This part closes a servo's gear room from above, guides its output shaft and hangs it in a frame. Datum: centre of the lower joint face, x lengthwise, z up.

- Below: a 40 × 20 mm housing, its face at z −0.4, under a rubber gasket squeezed to 0.4 mm. Its lip, 38.36 × 18.36 mm with corners cut at |x|+|y| = 22.37, reaches z 0.8. M2 screws at (±17.5, ±7.5) reach z 3.8.
- At x −10: ball bearing Ø10, z 10.6 to 13.6, 183 N; shaft Ø5.96, horn above z 15.6; wheel Ø16.1, z 4.3 to 8. A Ø2 pin on 5.5 mm radius, up to z 9.8, must stop at ±100° from −x, with 218 N.
- Fixed Ø2 pins at x 0.5 and 9.5 end at z 12.1, up to 140 N. Their gears, up to Ø14.5, reach z 10.5.
- Frame: face at z 3.5, opening 41 × 20.5; M2.5 screws in Ø4 collars on 48 × 10.

Oily, dusty air. 7,000 a year.

The bearing and both pins must line up, so their seats open downward and are milled in one clamping with the gear room. 6061-T6 cuts cleanly, holds M2 threads and anodises. At 7,000 a year milling avoids a casting die.

- The bearing is pressed into Ø9.99, under a 0.8 mm roof. A relief keeps that roof off the inner ring.
- The pin sockets are Ø2.01, so the case slides on. A raised panel, 1 mm high, leaves 0.7 mm over their pilot holes.
- The room's 8.5 mm radius clears the output wheel by 0.45 mm.
- Two ribs reach down to z 8.3, 0.3 mm above the wheel, and overlap the stop pin by 1.5 mm.
- The tabs are 2.5 mm thick. Their Ø4.2 holes take the collars and screws from above. The 2.7 mm slots that open them to the ends pass a bare M2.5 screw, but not its Ø4 collar.
- The threads are 4.8 mm deep, 1 mm beyond the screws.

CAD program (CadQuery, mm):

```python
"""Top case. Origin in the middle of its joint face."""

import math
import cadquery as cq

CASE_L, CASE_W, CASE_R = 40, 20, 1
TOP_H = 12.4
EDGE = 0.3
SCREW_X, SCREW_Y = 17.5, 7.5
SCREW_D = 2
SCREW_THREAD_DEPTH, SCREW_DRILL_D, SCREW_DRILL_DEPTH = 4.8, 1.6, 6.2
RIM = 0.8
REBATE_DEPTH = 0.8
REBATE_CUT, REBATE_R = 22.4, 3.1  # corners are cut off at x + y = REBATE_CUT, inside the screws
OUT_X = -10
OUT_CENTRES, PIN_CENTRES = 10.5, 9
CENTRE_X = OUT_X + OUT_CENTRES
MOTOR_X = CENTRE_X + PIN_CENTRES
SWING = 100
TAB_SPAN, TAB_T, TAB_Z, TAB_EDGE = 54, 2.5, 3.5, 0.2
TAB_ROOT = 2.3  # the tabs' upper and lower chamfers stop this far from the wall
MOUNT_X, MOUNT_Y, MOUNT_D, MOUNT_SLOT = 48, 10, 4.2, 2.7  # standard servo bay, holes 48 x 10
PANEL_W, PANEL_END, PANEL_R, PANEL_EDGE, STEP_H = 16, 17.5, 1, 0.4, 1
SCALLOP_X, SCALLOP_Y, SCALLOP_R, SCALLOP_BLEND = -3.7, 8.2, 2.1, 1
BOSS_STEPS, SHAFT_HOLE_D = ((12, 0.5), (9, EDGE)), 6.3  # diameter and chamfer of each step
ROOM_W, ROOM_END, ROOM_CUT, ROOM_R = 17, 18.4, 21.4, 3.1  # gear room
RIB_Z, CEILING_Z, RIB_R = 8.3, 10.6, 2.1  # two ribs stop the output
UPPER_ROOM_X = CENTRE_X + 1
BOSS_ROOF, SEAT_LEAD = 0.8, 0.2
REAM_SHORT = 0.5
UPPER_BEARING = (6, 10, 3, 7.2, 8.8)  # MR106ZZ
RING_RELIEF = 0.2  # a seat's floor touches the outer ring only
BEARING_PRESS = 0.01
UPPER_SEAT_D = UPPER_BEARING[1] - BEARING_PRESS
PIN_SOCKET_D = 2.01
PIN_PILOT_D = 1.6
PIN_SOCKET_DEPTH = 1.6
STOP_RADIUS = 5.5
PIN_D = 2
SCREWS = [(i * SCREW_X, j * SCREW_Y) for i, j in ((-1, -1), (1, -1), (1, 1), (-1, 1))]
MOUNTS = [(i * MOUNT_X / 2, j * MOUNT_Y / 2) for i, j in ((-1, -1), (1, -1), (1, 1), (-1, 1))]
GEAR_PINS = [(CENTRE_X, 0), (MOTOR_X, 0)]


def polar(radius, angle):
    return radius * math.cos(angle), radius * math.sin(angle)


def level(z):
    return cq.Workplane("XY", origin=(0, 0, z))


def gear_room(start, height):
    """The gear room: round at the output, cut off at the far corners."""
    x, y = ROOM_END, ROOM_W / 2
    return (
        level(0)
        .moveTo(start, -y)
        .lineTo(ROOM_CUT - y, -y)
        .lineTo(x, x - ROOM_CUT)
        .lineTo(x, ROOM_CUT - x)
        .lineTo(ROOM_CUT - y, y)
        .lineTo(start, y)
        .threePointArc((start - y, 0), (start, -y))
        .close()
        .extrude(height)
        .edges("|Z")
        .filter(lambda e: e.Center().x > start + 1)
        .fillet(ROOM_R)
    )


# Both tabs, with their four holes slotted open to the ends.
tab = (
    level(TAB_Z)
    .rect(TAB_SPAN, CASE_W)
    .extrude(TAB_T)
    .edges("|Z")
    .fillet(CASE_R)
    .cut(level(TAB_Z).pushPoints(MOUNTS).circle(MOUNT_D / 2).extrude(TAB_T))
    .cut(level(TAB_Z).rarray(TAB_SPAN, MOUNT_Y, 2, 2).rect(TAB_SPAN - MOUNT_X, MOUNT_SLOT).extrude(TAB_T))
    .faces("|Z")
    .edges()
    .chamfer(TAB_EDGE)
)
tab_roots = (
    level(TAB_Z)
    .pushPoints([(0, (CASE_W - CASE_R) / 2), (0, -(CASE_W - CASE_R) / 2)])
    .rect(CASE_L + 2 * TAB_ROOT, CASE_R)
    .extrude(TAB_T)
)
body = (
    level(0)
    .rect(CASE_L, CASE_W)
    .extrude(TOP_H)
    .edges("|Z")
    .fillet(CASE_R)
    .faces(">Z")
    .edges()
    .chamfer(EDGE)
)
top = tab.union(tab_roots).union(body)

# raised panel and stepped boss
panel = (
    level(TOP_H)
    .moveTo(OUT_X, -PANEL_W / 2)
    .lineTo(PANEL_END, -PANEL_W / 2)
    .lineTo(PANEL_END, PANEL_W / 2)
    .lineTo(OUT_X, PANEL_W / 2)
    .threePointArc((OUT_X - PANEL_W / 2, 0), (OUT_X, -PANEL_W / 2))
    .close()
    .extrude(STEP_H)
    .edges("|Z and >X")
    .fillet(PANEL_R)
    .cut(
        level(TOP_H)
        .pushPoints([(SCALLOP_X, SCALLOP_Y), (SCALLOP_X, -SCALLOP_Y)])
        .circle(SCALLOP_R)
        .extrude(STEP_H)
    )
    .edges("|Z")
    .filter(lambda e: abs(e.Center().x - SCALLOP_X) < SCALLOP_R and abs(abs(e.Center().y) - PANEL_W / 2) < 0.01)
    .fillet(SCALLOP_BLEND)
    .faces(">Z")
    .edges()
    .chamfer(PANEL_EDGE)
)
top = top.union(panel)
for k, (d, edge) in enumerate(BOSS_STEPS, 1):
    step = level(TOP_H + k * STEP_H).center(OUT_X, 0).circle(d / 2).extrude(STEP_H)
    top = top.union(step.faces(">Z").edges().chamfer(edge))

# gear room and stop ribs
x, y = CASE_L / 2 - RIM, CASE_W / 2 - RIM
half = [(x, x - REBATE_CUT), (x, REBATE_CUT - x), (REBATE_CUT - y, y), (y - REBATE_CUT, y)]
rebate = (
    level(0)
    .polyline(half + [(-u, -v) for u, v in half])
    .close()
    .extrude(REBATE_DEPTH)
    .edges("|Z")
    .fillet(REBATE_R)
)
room = gear_room(OUT_X, RIB_Z)

# Where the stop pin swings, between the faces of the two ribs.
swing = math.radians(180 - SWING)
apex = PIN_D / 2 / math.sin(swing)
x, y = polar(ROOM_W, swing)
ribs = (
    cq.Workplane("XY", origin=(OUT_X, 0, 0))
    .polyline([(apex, 0), (apex + x, -y), (apex + x + ROOM_W, 0), (apex + x, y)])
    .close()
    .extrude(CEILING_Z)
)
track = (
    cq.Workplane("XY", origin=(OUT_X, 0, 0))
    .circle(ROOM_W / 2)
    .extrude(CEILING_Z)
    .cut(ribs)
    .edges("|Z")
    .filter(lambda e: abs(e.Center().y) > STOP_RADIUS)
    .fillet(RIB_R)
)

# The upper gear room, beyond the ribs: for the upper gears on the two fixed pins.
upper_room = gear_room(UPPER_ROOM_X, CEILING_Z)
top = top.cut(rebate).cut(room).cut(track).cut(upper_room)

# seat of the output bearing
seat_r, seat_z = UPPER_SEAT_D / 2, TOP_H + 2 * STEP_H - BOSS_ROOF
relief_r = UPPER_BEARING[3] / 2 + RING_RELIEF
seat = (
    cq.Workplane("XZ", origin=(OUT_X, 0, 0))
    .polyline([
        (0, 0),
        (seat_r + SEAT_LEAD, 0),
        (seat_r + SEAT_LEAD, CEILING_Z),
        (seat_r, CEILING_Z + SEAT_LEAD),
        (seat_r, seat_z),
        (relief_r, seat_z),
        (relief_r, seat_z + RING_RELIEF),
        (SHAFT_HOLE_D / 2, seat_z + RING_RELIEF),
        (SHAFT_HOLE_D / 2, 2 * TOP_H),
        (0, 2 * TOP_H),
    ])
    .close()
    .revolve(360, (0, 0), (0, 1))
)
top = top.cut(seat)

# sockets of the gear pins
socket = (
    cq.Workplane("XZ", origin=(0, 0, CEILING_Z))
    .polyline([
        (0, 0),
        (PIN_SOCKET_D / 2 + SEAT_LEAD, 0),
        (PIN_SOCKET_D / 2, SEAT_LEAD),
        (PIN_SOCKET_D / 2, PIN_SOCKET_DEPTH),
        (PIN_PILOT_D / 2, PIN_SOCKET_DEPTH),
        (PIN_PILOT_D / 2, PIN_SOCKET_DEPTH + REAM_SHORT),
        (0, PIN_SOCKET_DEPTH + REAM_SHORT),
    ])
    .close()
    .revolve(360, (0, 0), (0, 1))
)
for x, y in GEAR_PINS:
    top = top.cut(socket.translate((x, y, 0)))

# M2 threads of the case screws
top = top.cut(level(0).pushPoints(SCREWS).circle(SCREW_D / 2).extrude(SCREW_THREAD_DEPTH))
top = top.cut(level(0).pushPoints(SCREWS).circle(SCREW_DRILL_D / 2).extrude(SCREW_DRILL_DEPTH))

result = top
```
